The lever of a press's hand pump rocks through 51 degrees on two equal pivot pins, one through the swinging link and one through the plunger's head. Each pin passes through two 3 mm cheeks that stand 16 mm apart, with the 15 mm wide link or the 14 mm plunger head between them, all with 8 mm holes. The load is up to 6.6 kN across the pin's middle, reached when the safety valve opens; the pins must stay in place while pumping, yet come out with hand tools when the pump's seal is changed, and they work in damp garages with a drop of oil a month. We need 6,000 a year.

Bending decides the steel. Each cheek takes 3.3 kN, 9.5 mm from the middle, and the plunger's head spreads its load over 14 mm. That leaves 3,300 × (9.5 − 3.5) = 19.8 N m in the middle of a 7.9 mm pin, or 409 MPa. Structural steel S355 would bend; quenched and tempered 42CrMo4 yields at 900 in so thin a bar. Shear is only 6,600 / (2 × 49 mm²) = 67 MPa.

The pin is turned from bar, 0.1 mm under the holes so that it turns freely with oil. A 10 mm head, 2 mm high, holds one end, and a groove 6 mm across takes a standard E-clip at the other, which a screwdriver removes.

The cheeks measure 22 mm over their outer faces. The groove starts at 22.6 mm, so the clip never clamps the joint. A narrow relief under the head lets it sit flat on the cheek, and both ends are chamfered by 0.5 mm.

The part in build123d (millimetres):

```python
"""Lever pin."""

from build123d import *

RELIEF_DEPTH = 0.3
PIVOT_HOLE = 8
LINK_W = 15
CHEEK_T = 3
CHEEK_GAP = LINK_W + 1
PIVOT_HEAD_D, PIVOT_HEAD_H, PIVOT_CHAMFER, LEVER_W = 10, 2, 0.5, CHEEK_GAP + 2 * CHEEK_T
PIVOT_PLAY, PIVOT_END_PLAY, PIVOT_TIP_L, PIVOT_RELIEF_W = 0.1, 0.6, 2, 0.7
CLIP_GROOVE_D = 6
CLIP_GROOVE_W = 0.75


def half_section(*outline):
    """The half section of a round piece, corner by corner: radius, z and, if the corner is rounded, its fillet."""
    with BuildSketch(Plane.XZ) as section:
        Polygon(*(corner[:2] for corner in outline), align=None)
        for r, z, size in (corner for corner in outline if len(corner) == 3):
            fillet(section.vertices().sort_by_distance((r, z))[0], size)
    return section.sketch


grip = LEVER_W

head, pin, root, edge = PIVOT_HEAD_D / 2, (PIVOT_HOLE - PIVOT_PLAY) / 2, CLIP_GROOVE_D / 2, PIVOT_CHAMFER
near = grip + PIVOT_END_PLAY
far, end = near + CLIP_GROOVE_W, near + CLIP_GROOVE_W + PIVOT_TIP_L
with BuildPart() as pivot:
    revolve(half_section((0, -PIVOT_HEAD_H), (head - edge, -PIVOT_HEAD_H), (head, edge - PIVOT_HEAD_H), (head, 0), (pin - RELIEF_DEPTH, 0),
                         (pin - RELIEF_DEPTH, PIVOT_RELIEF_W), (pin, PIVOT_RELIEF_W), (pin, near), (root, near), (root, far), (pin, far),
                         (pin, end - edge), (pin - edge, end), (0, end)), Axis.Z)

result = pivot.part
```
